Live M4 screws pass through earthed steel in an ion source. One insulator should serve both places. Heights are from its seat.

- Eight clamps, each pulling 400 N at 1,200 V. The seat is the floor of a 16 mm pocket, 3.5 mm thick with a 9.5 mm hole. Below it a ring at −180 V, with an 11 mm hole, lies 6.4 to 14.4 mm down, and its grid ends 15.0 mm down. The next grid, with a 6.6 mm hole, starts 15.9 mm down when flat.
- On top of the insulator go disc springs, 10 mm across and 2.1 mm high, and a 4.2 mm nut. The screw ends 10.6 mm up.
- Two contact studs in a 5 mm plate with 8.3 mm holes. A ceramic collar, 8.3 mm in bore and 13 mm long, is centred on it from below.
- Vacuum, up to 400 °C.
- 400 a year.

At 400 °C in vacuum, with up to 1,380 V across it, the insulator has to be ceramic. I use alumina, pressed along its axis and fired. It has no thread and is only squeezed, which suits a brittle material.

The body is 8 mm, to enter the 8.3 mm holes, with a 4.3 mm bore for the screw.

It is 15.5 mm long below the head. With the grids flat, this takes it 0.5 mm past the grid at −180 V and stops it 0.4 mm short of the next one, which it must not push. At the studs it reaches 10.5 mm into the collar.

The head is 13 mm across and 3 mm high. From the rim of the springs, a leak would have to cross 1.5 mm of top and 3 mm of side to reach earth. The head bears on π/4 × (13² − 9.5²) = 62 mm², so 400 N makes 6.5 MPa.

The model, in OpenSCAD:

```openscad
// Bush.

$fn = 96;

BUSH_D = 8;
BUSH_L = 15.5;
BUSH_HEAD = 13;
BUSH_HEAD_H = 3;
BUSH_BORE = 4.3;

eps = 0.01;

difference() {
    rotate_extrude()
        polygon([
            [0, -BUSH_L],
            [BUSH_D / 2, -BUSH_L],
            [BUSH_D / 2, 0],
            [BUSH_HEAD / 2, 0],
            [BUSH_HEAD / 2, BUSH_HEAD_H],
            [0, BUSH_HEAD_H]
        ]);
    translate([0, 0, -BUSH_L - eps])
        cylinder(d = BUSH_BORE, h = BUSH_L + BUSH_HEAD_H + 2 * eps);
}
```
